This pedal keeps a server lift's floor brake set, and frees it when pressed. Take its pivot as datum. A 12 mm catch pin moves with the brake from 25 mm ahead and 40 mm below to 67.7 mm ahead and 105.4 mm below, on an arc about a shaft 150 mm ahead and 5 mm below. There the pedal must drop behind it by itself and hold up to 1 kN. A 60 mm long foot tread is welded on 40 mm below the datum, from 46 to 106 mm behind it. The frame's rear tube has its front face 19.2 mm behind and its underside 23 mm below. A tension spring pulls forward and down from a pin 30 mm above the pivot. Indoor use, 400 a year.

One flat piece does three jobs: strut, foot lever and spring arm. I cut it by laser from 9.53 mm mild steel, tap M8 for the pivot and spring screws, and paint it green.

The strut's lower edge rides on the catch pin as the brake goes down. Past its end face the pin has 2 mm to spare, and the spring drops the strut 10 mm over it. The face is raked 4 degrees, so the load draws the strut in rather than throwing it off. The strut is not hardened: the pin rubs along its lower edge at every use, but only the spring presses them together there, with under 100 N, which wears off the paint and hardly marks the steel. The end face has more to bear: at each release it slides off the pin under up to 1 kN, about 800 MPa of contact pressure, which dents mild steel slightly. It needs grease, and a cycle test must still show how fast it wears. The load line runs beside the strut's middle; bending and pressure together come to about 30 MPa at 1 kN.

The foot arm passes below the rear tube to the tread. The spring arm above the pivot meets the tube's face after 14 degrees and ends the pedal's travel.

CAD program (FreeCAD, mm):

```python
"""Release pedal. The release pedal: its strut rides on the catch pin and drops behind it when the brake is set."""

import FreeCAD as App
import Part
from FreeCAD import Vector
from math import asin, atan2, cos, degrees, hypot, radians, sin, tan

T10 = 9.53


def turned_by(point, angle):
    a = radians(angle)
    return point[0] * cos(a) - point[1] * sin(a), point[0] * sin(a) + point[1] * cos(a)


def plus(a, b):
    return tuple(u + v for u, v in zip(a, b))


SHAFT_AT = (220, 200)
PEDAL_TURN = 35
CATCH_PIN = (12, 40)
TREAD_X = -36
RELEASE_TREAD_Z = 165
CATCH_AT = (-125, -35)
LATCH_AT = (70, 205)
LATCH_HOOK = (0, 30)
LATCH_BITE, LATCH_SPARE, LATCH_RAKE = 10, 2, 4  # the raked face draws the latch in under load


def plate(corners):
    """The plate, T10 thick about z = 0, with corners (x, y) or (x, y, radius)."""
    points = [Vector(c[0], c[1], -T10 / 2) for c in corners]
    body = Part.Face(Part.makePolygon(points + points[:1])).extrude(Vector(0, 0, T10))
    for c in corners:
        if len(c) > 2:
            at = Vector(c[0], c[1], 0)
            edge = min(body.Edges, key=lambda e: e.CenterOfMass.distanceToPoint(at))
            body = body.makeFillet(c[2], [edge])
    return body


LATCH_HOLES = [(0, 0), LATCH_HOOK]
LATCH_TAP = 8
LATCH_HORN, CATCH_R = 12, CATCH_PIN[0] / 2
CATCH_OFF, CATCH_SET = (plus((SHAFT_AT[0] - LATCH_AT[0], SHAFT_AT[1] - LATCH_AT[1]), turned_by(CATCH_AT, turn)) for turn in (0, PEDAL_TURN))
STRUT_LEAN = degrees(atan2(CATCH_SET[1], CATCH_SET[0]))
STRUT_EDGE = turned_by(CATCH_OFF, -STRUT_LEAN)[1] + CATCH_R
LATCH_DROP = degrees(asin((STRUT_EDGE + LATCH_BITE - CATCH_R) / hypot(*CATCH_SET)))

edge, tip = STRUT_EDGE, hypot(*CATCH_SET) - CATCH_R - LATCH_SPARE
root = tip - LATCH_BITE * tan(radians(LATCH_DROP + LATCH_RAKE))
heel, seat = TREAD_X - LATCH_AT[0], RELEASE_TREAD_Z - LATCH_AT[1]

strut = plate([
    (0, -10),
    (24, edge),
    (tip, edge, 1),
    (root, edge + LATCH_BITE, 1),
    (tip + 14, edge + LATCH_BITE, 2),
    (tip + 14, edge + 22, 6),
    (0, edge + 18, 6),
])
strut.rotate(Vector(0, 0, 0), Vector(0, 0, 1), STRUT_LEAN)

tread = plate([
    (-LATCH_HORN, 0),
    (-LATCH_HORN, seat, 6),
    (heel, seat),
    (heel, seat - 11, 4),
    (5, seat - 20, 20),
    (LATCH_HORN, 0),
])

horn = Part.makeBox(2 * LATCH_HORN, LATCH_HOOK[1], T10, Vector(-LATCH_HORN, 0, -T10 / 2))
horn_end = Part.makeCylinder(LATCH_HORN, T10, Vector(*LATCH_HOOK, -T10 / 2), Vector(0, 0, 1), 180)

holes = [
    Part.makeCylinder(LATCH_TAP / 2, T10 + 2, Vector(x, y, -T10 / 2 - 1))
    for x, y in LATCH_HOLES
]

latch = tread.multiFuse([strut, horn, horn_end]).removeSplitter().cut(holes)

result = latch
Part.show(result)
```
